The moving end of a small energy chain has to travel with a vertical arm, and you're designing the link between them. The arm is a 60 mm square aluminium extrusion with two T-slots for M5 nuts in its left face, 15 mm either side of its axis.

The chain hangs parallel to that face, 153 mm in front of the arm's axis. Its end piece is 30 mm wide and 60 mm long, with two M5 screws 30 mm apart in line with the chain, 15 and 45 mm above its lower edge; its flat fixing side looks right, toward the plane of that face. We can shift the arm sideways to suit your part. One air hose leaves the chain downwards.

Chain, hose and quick stops pull with about 20 N. 40 needed yearly, in oil mist.

A flat plate across the arm's face, carried on to the chain, does the job without a joint. It is 208 mm long, from the arm's rear edge to beyond the chain, and 115 mm high. Its top is level with the chain's end piece, which so lies on it over its full length.

The chain hangs 123 mm beyond the arm's front edge. Its pull acts in the plane of the plate, where 115 mm of height makes it very stiff. Sideways, 20 N bends the 4 mm sheet by about 0.1 mm; 2 mm sheet would give eight times that.

The free edge is bent up into a 44 mm lip, which stands beside the 36 mm high chain with a 6 mm gap. Two 5.5 mm holes 30 mm apart meet the arm's slots, and two more the chain. The piece is laser-cut from S235 and bent, with 5 mm corners, tumbled and powder-coated.

CAD program (build123d, mm):

```python
"""W chain foot. From its lower front corner, in the plane of the arm's left face, x runs up the arm, y to the rear and z to the left."""

import math
from collections import namedtuple
from build123d import *

RIGHT = Vector(1, 0, 0)
UP = Vector(0, 0, 1)
LEFT = -RIGHT
DOWN = -UP
Holes = namedtuple("Holes", "kind size points way depth seat wide", defaults=[0, 0])  # seat: a counterbore's depth; wide: a bought part's own clearance hole
Tube = namedtuple("Tube", "width height wall radius start end")
Fold = namedtuple("Fold", "thick path x0 x1 holes cuts", defaults=[(), ()])  # cuts: (leg, outline on that leg)
Guide = namedtuple("Guide", "width height screw hole seat block_width block_height block_length across along thread")
Chain = namedtuple("Chain", "width height pitch radius fixed_links moving_links fixed_side moving_side window", defaults=[0])  # window: a half-moon's radius
CLEARANCE = {3: 3.4, 4: 4.5, 5: 5.5, 6: 6.6, 8: 9, 12: 13.5, 16: 20}  # the hole for each screw size
COUNTERBORE = {5: 10, 6: 11, 8: 15}
PITCH = {3: 0.5, 4: 0.7, 5: 0.8, 6: 1, 8: 1.25, 12: 1.75, 16: 2}
LEAD_IN = 0.5


def at(origin, z=UP, x=None, y=None):
    """A place, by its origin, its z and one more of its axes."""
    return Plane(origin, x_dir=y.cross(z) if y else x, z_dir=z).location


def point(place, p=(0, 0, 0)):
    return (place * Pos(p)).position


def turned(place, way):
    return point(place, way) - place.position


def grid(xs, ys):
    return [(x, y) for x in xs for y in ys]


def both(size, about=0):
    return about - size, about + size


def from_top(kind, size, spots, thick, seat=None):
    """Holes through a plate that lies on z = 0."""
    seat = seat or (size + 0.5 if kind == "counterbore" else 0)
    return Holes(kind, size, [Vector(x, y, thick) for x, y in spots], DOWN, thick, seat)


def mating(holes, places, host, depth, kind="tap", gap=0):
    """The holes in a host for the screws or pins that pass through the pieces at these places."""
    into = [host.inverse() * place for place in places]
    points = [point(place, p + holes.way * (holes.depth + gap)) for place in into for p in holes.points]
    return Holes(kind, holes.size, points, turned(into[0], holes.way), depth)


BAY = 2400
ARM_Y = 1700
GRIND = 0.5  # ground off the pad's stock
PAD_STOCK = 12
PAD = PAD_STOCK - GRIND
SIZE_20 = Guide(20, 17.5, 5, 6, 8.5, 44, 30, 78, 32, 36, 6)  # HGR20 rail, HGH20CA block
W_CHAIN = Chain(30, 36, 30, 90, 1, 37, 1, 1)
CHAIN_END, CHAIN_WALL = 60, 1.2


def chain_holes(chain, moving):
    """The two screws of one end. The fixed run lies on z = 0 and comes along +x to the bend at x = 0."""
    links, side = (chain.moving_links, -chain.moving_side) if moving else (chain.fixed_links, chain.fixed_side)
    x = -links * chain.pitch - CHAIN_END / 2
    z = moving * 2 * chain.radius + side * (chain.height / 2 - CHAIN_WALL)
    spots = grid([x], both(chain.width / 4)) if chain.width > CHAIN_END else grid(both(CHAIN_END / 4, x), [0])
    return Holes("clear", 5, [Vector(x, y, z) for x, y in spots], UP * side, CHAIN_WALL)


def chain_seat(chain, moving, place, host, thick):
    return mating(chain_holes(chain, moving), [place], host, thick, "clear")


def chain_place(chain, mouth, toward_bend, toward_moving):
    """A chain's place, from the mouth of its moving end."""
    origin = Vector(mouth) + toward_bend * (CHAIN_END + chain.moving_links * chain.pitch)
    return at(origin - toward_moving * 2 * chain.radius, toward_moving, toward_bend)


def angle(thick, first, second, x0, x1, holes=()):
    """An angle with its first leg on y = 0 and its second on z = 0."""
    return Fold(thick, [(0, first), (0, 0), (second, 0)], x0, x1, holes)


def rounded_corner(leg, x, y, across, along, radius):
    """The cut that rounds a leg's corner; across and along point into the sheet."""
    corner = (-1, -1, 0), (radius, -1, 0), (radius, 0, 0), (0, 0, radius), (0, radius, 0), (-1, radius, 0)
    return leg, [(x + across * u, y + along * v, r) for u, v, r in corner]


def eased(fold, radii=(5, 5, 5, 5)):
    """With its four free corners rounded: the first leg's two, then the last leg's."""
    ends = (0, 0, 1), (len(fold.path) - 2, math.dist(*fold.path[-2:]), -1)
    corners = [(leg, x, y, across, along) for leg, y, along in ends for x, across in ((fold.x0, 1), (fold.x1, -1))]
    return fold._replace(cuts=[*fold.cuts, *(rounded_corner(*corner, radius) for corner, radius in zip(corners, radii))])


def bend_radius(thick):
    """Inside, as the brake's die for that thickness gives it."""
    return {2: 2.5, 3: 3, 4: 5, 5: 6, 6: 8}[thick]


RUNWAY = Tube(150, 120, 8, 15, -180, BAY + 180)
OUTER = RUNWAY._replace(width=200, height=200)
OUTER_X = -150
OUTER_FACE, OUTER_BACK = both(OUTER.width / 2, OUTER_X)
PLATE_T = 20
BRACKET_T = 4
U_FRONT = -170
U_IN = OUTER_FACE - PAD - SIZE_20.block_height
U_OUT = U_IN - PLATE_T
ARM, ARM_SLOTS = 60, (-15, 15)
ARM_X = U_OUT - 2 * W_CHAIN.radius + W_CHAIN.height + BRACKET_T + ARM / 2
W_LANE = U_FRONT + 17
W_CHAIN_AT = chain_place(W_CHAIN, (U_OUT + W_CHAIN.height / 2 - 2 * W_CHAIN.radius, ARM_Y + W_LANE, 1280), UP, LEFT)
W_EDGE = U_FRONT - 2 * BRACKET_T
W_FOOT_AT = at((ARM_X - ARM / 2, ARM_Y + W_EDGE, 1225), LEFT, UP)
W_FOOT_SCREWS = from_top("clear", 5, grid([57], [y - W_EDGE for y in ARM_SLOTS]), BRACKET_T)
W_CHAIN_FOOT = eased(angle(BRACKET_T, 44, ARM / 2 - W_EDGE, 0, 115, [W_FOOT_SCREWS, chain_seat(W_CHAIN, True, W_CHAIN_AT, W_FOOT_AT, BRACKET_T)]))
HANGING = (Align.CENTER, Align.CENTER, Align.MAX)


def rounded(outline):
    """Each corner of an outline as (start, middle, end) of its arc; a sharp one has them all alike."""
    corners = [Vector(*c[:2]) for c in outline]
    for i, corner in enumerate(corners):
        radius = outline[i][2] if len(outline[i]) > 2 else 0
        back, on = (corners[i - 1] - corner).normalized(), (corners[(i + 1) % len(corners)] - corner).normalized()
        half = math.radians(back.get_angle(on)) / 2
        reach = radius / math.tan(half)
        yield corner + back * reach, corner + (back + on).normalized() * (radius / math.sin(half) - radius), corner + on * reach


def contour(outline, plane=Plane.XY):
    arcs = list(rounded(outline))
    with BuildSketch(plane) as sketch:
        with BuildLine():
            for (start, middle, end), following in zip(arcs, arcs[1:] + arcs[:1]):
                if (end - start).length > 1e-6:
                    ThreePointArc(start, middle, end)
                if (following[0] - end).length > 1e-6:
                    Line(end, following[0])
        make_face()
    return sketch.sketch


def diameter(holes):
    return (holes.wide or CLEARANCE[holes.size]) if holes.kind in ("clear", "counterbore") else holes.size


def drilled_depth(holes):
    """A blind thread's tap drill goes three pitches further."""
    return holes.depth + 3 * PITCH[holes.size]


def mouths(holes, sunk=0):
    return [Plane(p + holes.way * sunk, z_dir=-holes.way).location for p in holes.points]


def drill(groups):
    for holes in groups:
        with Locations(mouths(holes)):
            if holes.kind == "counterbore":
                CounterBoreHole(diameter(holes) / 2, COUNTERBORE[holes.size] / 2, holes.seat, holes.depth)
            elif holes.kind != "slot":
                Hole(diameter(holes) / 2, holes.depth)
            if holes.kind in ("bore", "paired", "socket"):
                Cone(holes.size / 2, holes.size / 2 + LEAD_IN, LEAD_IN, align=HANGING, mode=Mode.SUBTRACT)
            if holes.kind == "socket":
                with Locations((0, 0, -holes.depth)):
                    Cone(0, holes.size / 2, 0.3 * holes.size, align=HANGING, mode=Mode.SUBTRACT)
            if holes.kind == "blind":
                Hole((holes.size - PITCH[holes.size]) / 2, drilled_depth(holes))


def leg_plane(fold, leg):
    start, end = (Vector(0, *p) for p in fold.path[leg:leg + 2])
    return Plane(start, x_dir=RIGHT, z_dir=RIGHT.cross((end - start).normalized()))


def bend_angles(fold):
    ways = [math.atan2(b[1] - a[1], b[0] - a[0]) for a, b in zip(fold.path, fold.path[1:])]
    return [(second - first + math.pi) % math.tau - math.pi for first, second in zip(ways, ways[1:])]


def folded_section(fold):
    """The sheet lies to the left of its path."""
    inner, outer = bend_radius(fold.thick), bend_radius(fold.thick) + fold.thick
    normals = [leg_plane(fold, leg).z_dir for leg in range(len(fold.path) - 1)]
    near, far = [], []
    for (y, z), before, after, turn in zip(fold.path, normals[:1] + normals, normals + normals[-1:], [0, *bend_angles(fold), 0]):
        shift = (before + after) * (fold.thick / (1 + before.dot(after)))
        near.append((y, z, turn and (outer if turn > 0 else inner)))
        far.append((y + shift.Y, z + shift.Z, turn and (inner if turn > 0 else outer)))
    return contour(near + far[::-1], Plane.YZ.offset(fold.x0))


fold = W_CHAIN_FOOT

with BuildPart() as part:
    extrude(folded_section(fold), fold.x1 - fold.x0, RIGHT)
    for leg, outline in fold.cuts:
        extrude(contour(outline, leg_plane(fold, leg)), fold.thick + bend_radius(fold.thick), both=True, mode=Mode.SUBTRACT)
    drill(fold.holes)

result = part.part
```
